The front cross beam's load must cross the side frame at a spot where the recoil spring is in the way. Design the stiffener; two go at each beam end, 1,200 a year.

Heights are from the floor, widths from the belt's centre:
- channel inside: ±125, from 178 up to 385, with 25 radius in the upper corners
- roller rails: inner edges at ±82, between heights 162 and 178
- spring and its seat: 180 diameter, centred at height 290; they slide in lengthwise at assembly and move in service
- belt lugs: pass below at height 73

Lengthwise there is 120 between the flanges of two neighbouring rollers, and both stiffeners must fit in it. A beam end brings 30 kN down and about 4 kN m. Skid turns also push the two rails sideways, and they should not spread.

The spring takes the middle of the section, so the plate becomes a ring round it. A 200 bore leaves 10 at the sides and below for sliding the unit in; above, the channel's top leaves 5.

That bore leaves only 25 of plate beside each wall. I make the plate 20 thick, so each leg keeps 500 mm²; at 10 it would be half. The material is S355, laser cut.

At the top the bore would break through the edge in two thin feathers. A 90 wide gap removes them, and the channel's own top closes the ring.

Below, a tongue 164 wide drops between the rails to height 135 and is welded to their inner edges. It ties the rails together and leaves 55 of depth under the bore, still 62 above the belt lugs. The upper corners are cut 28 × 28 to clear the bends. Two plates of 20 fit between the rollers with room for the welds.

CAD program (CadQuery, mm):

```python
"""Ring diaphragm. Carries the front beam on through the channel, round the spring, and ties the two rails between the rollers."""

import cadquery as cq

AXIS_Z = 290  # height of the spring's centre above the floor
FRAME_W = 270
FRAME_T = 10
FRAME_TOP = 395
WALL_U = FRAME_W / 2 - FRAME_T  # inside of the walls
RAIL_U = 82
RAIL_T = 16
RAIL_Z = 162
WALL_Z = RAIL_Z + RAIL_T
BULKHEAD_SNIPE = 28
SPRING_RING_T = 20
SPRING_RING_BORE, SPRING_RING_GAP, SPRING_RING_Z = 200, 90, 135


def across_channel(low):
    """The channel's inside from that height up, its corners sniped to clear the bends: x counts from the belt's centre, y from the spring's centre, 290 above the floor."""
    height = FRAME_TOP - FRAME_T - low
    return (
        cq.Sketch()
        .push([(0, low - AXIS_Z + height / 2)])
        .rect(2 * WALL_U, height)
        .reset()
        .vertices(">Y")
        .chamfer(BULKHEAD_SNIPE)
        .reset()
    )


plate = (
    cq.Workplane("XY")
    .placeSketch(across_channel(WALL_Z))
    .extrude(SPRING_RING_T)
    .moveTo(0, (SPRING_RING_Z + WALL_Z) / 2 - AXIS_Z)
    .rect(2 * RAIL_U, WALL_Z - SPRING_RING_Z)
    .extrude(SPRING_RING_T)
    .moveTo(0, 0)
    .circle(SPRING_RING_BORE / 2)
    .cutThruAll()
    .moveTo(0, SPRING_RING_BORE / 2)
    .rect(SPRING_RING_GAP, SPRING_RING_BORE)
    .cutThruAll()
)

result = plate
```
